- Job: drive and carry one side of a 43 g indoor robot on desks and ramps. 6,000 a year.
- Datum: the sprocket's axis. Sprocket 8.0 mm in diameter, with eight pockets 1.1 mm deep, 1.5 mm wide at the rim and 1.0 mm at the floor.
- Idler, 8.8 mm in diameter, 50 mm ahead and 0.9 mm below.
- Four road wheels, 8.8 mm, at 10, 20, 30 and 40 mm ahead and 4.0 mm below.
- Wheels are 7.0 mm wide, with a groove 1.9 mm deep, 2.0 mm wide at its floor and 2.3 mm at the rim.
- No wheel can be moved to set the tension.
- Screw heads hang 5.8 mm above the sprocket's axis, over the top run.
- Pull: 0.93 N rated, 3.7 N if the drive stalls.
- Must be changed by hand, without tools.

With fixed wheels, the track itself has to supply the tension. I mould it in natural rubber of about Shore A 50, as a closed round ring, 38.9 mm in diameter inside the band and 40.7 mm outside. That is about 125 mm round at mid-thickness, and the wheels take it to 130.6 mm, so it sits on them with 4.5% stretch. Lifting the guide teeth over the rims adds about 2 x pi x 1.0 / 125 = 5%, which fingers manage.

The band is 6.7 mm wide and 0.9 mm thick, and stays under the screw heads. Thirty-eight guide teeth reach 1.0 mm below the wheels' rims. They are 1.7 mm wide, so they have at least 0.2 mm each side in the wheels' grooves, and along the track they taper to 0.8 mm at the tip to enter the sprocket's pockets. The same teeth guide and drive.

Outside, fine cross grooves 0.1 mm deep lie either side of a smooth middle band. The mould parts on that band, so the parting line doesn't cut through the tread.

The part in FreeCAD (millimetres):

```python
"""Track, drawn as it sits on the wheels; it is moulded as a round ring, so don't cut the mould to this solid.

It is drawn tight: 0.1 into the wheels' rims, and 0.35 short at each end.
The origin is on the ground, in the middle of the track's width; forward is -y and up is +z. The sprocket's axis is at y = 25, z = 9.2.
"""

import math
import FreeCAD as App
import Part
from FreeCAD import Vector

TRACK_W = 6.7
TRACK_T = 0.8
TREAD_BAND_W, TREAD_GROOVE_W, TREAD_DEPTH, TREADS_A_PITCH = 1.7, 0.4, 0.1, 3
TRACK_PITCH_LINE = 0.3
TRACK_GRIP, TRACK_SHORT = 0.1, 0.35
GUIDE_H, GUIDE_ROOT, GUIDE_TIP = 1.0, 1.3, 0.8  # guide teeth as wide as the smooth band, which the sprocket also drives
WHEEL_R = 4.4
IDLER = (-25.0, 8.3)
ROAD_WHEELS = [(y, WHEEL_R + TRACK_T) for y in (-15.0, -5.0, 5.0, 15.0)]
SPROCKET_Y, GEAR_Z = 25.0, 9.2
SPROCKET_R = 4.0
SPROCKET_TEETH = 8


def polar(r, angle):
    return Vector(0, r * math.cos(angle), r * math.sin(angle))


def track_path(out):
    """The loop in (y, z), out beyond the wheels' rims. It starts at the back of the sprocket and runs over the top."""
    idler = (IDLER[0] + TRACK_SHORT, IDLER[1])
    wheels = [(Vector(0, SPROCKET_Y - TRACK_SHORT, GEAR_Z), SPROCKET_R), *[(Vector(0, *at), WHEEL_R) for at in (idler, ROAD_WHEELS[0], ROAD_WHEELS[-1])]]
    angles = [0.0]
    for (a, ra), (b, rb) in zip(wheels, wheels[1:] + wheels[:1]):
        run = b - a
        angles.append((math.atan2(run.z, run.y) - math.acos((ra - rb) / run.Length)) % (2 * math.pi))
    angles.append(2 * math.pi)
    arcs = [[c + polar(r + out, t) for t in (t0, (t0 + t1) / 2, t1)] for (c, r), t0, t1 in zip(wheels + wheels[:1], angles, angles[1:])]
    edges = [Part.Arc(*arcs[0]).toShape()]
    for before, arc in zip(arcs, arcs[1:]):
        edges += [Part.LineSegment(before[-1], arc[0]).toShape(), Part.Arc(*arc).toShape()]
    return edges


def track_teeth():
    return round(sum(e.Length for e in track_path(TRACK_PITCH_LINE)) * SPROCKET_TEETH / (2 * math.pi * (SPROCKET_R + TRACK_PITCH_LINE)))


def along_track(each):
    """Places on the pitch line, each to a sprocket pitch, as a point, the way along and the way inward."""
    edges = track_path(TRACK_PITCH_LINE)
    length, count = sum(e.Length for e in edges), each * track_teeth()
    places, run = [], 0.0
    for edge in edges:
        while len(places) < count and (t := (len(places) * length / count - run) / edge.Length) < 1:
            u = edge.FirstParameter + t * (edge.LastParameter - edge.FirstParameter)
            way = edge.tangentAt(u)
            places.append((edge.valueAt(u), way, Vector(1, 0, 0).cross(way)))
        run += edge.Length
    return places


def outline(place, points):
    """A closed polygon at a place on the track, from points (along, inward)."""
    at, way, inward = place
    corners = [at + way * a + inward * b for a, b in points]
    return Part.makePolygon(corners + corners[:1])


def slab(wire, x, width):
    """The wire's face, from x on and width thick."""
    face = Part.Face(wire)
    face.translate(Vector(x, 0, 0))
    return face.extrude(Vector(width, 0, 0))


outside = TRACK_PITCH_LINE - TRACK_T
band = slab(Part.Wire(track_path(TRACK_T)), -TRACK_W / 2, TRACK_W)
band = band.cut(slab(Part.Wire(track_path(-TRACK_GRIP)), -TRACK_W / 2, TRACK_W)).removeSplitter()

# tread grooves on both sides of the smooth band, open at the track's edges
groove = [(-TREAD_GROOVE_W / 2 + 0.08, outside + TREAD_DEPTH), (-TREAD_GROOVE_W / 2 - 0.08, outside - TREAD_DEPTH),
          (TREAD_GROOVE_W / 2 + 0.08, outside - TREAD_DEPTH), (TREAD_GROOVE_W / 2 - 0.08, outside + TREAD_DEPTH)]
grooves = []
for place in along_track(TREADS_A_PITCH):
    wire = outline(place, groove)
    for x in (-TRACK_W, TREAD_BAND_W / 2):
        grooves.append(slab(wire, x, TRACK_W - TREAD_BAND_W / 2))

guide = [(-GUIDE_ROOT / 2 - 0.1, 0), (GUIDE_ROOT / 2 + 0.1, 0), (GUIDE_TIP / 2, TRACK_PITCH_LINE + GUIDE_H),
         (-GUIDE_TIP / 2, TRACK_PITCH_LINE + GUIDE_H)]
guides = [slab(outline(place, guide), -TREAD_BAND_W / 2, TREAD_BAND_W) for place in along_track(1)]

track = band.cut(grooves).fuse(guides)

result = track
Part.show(result)
```
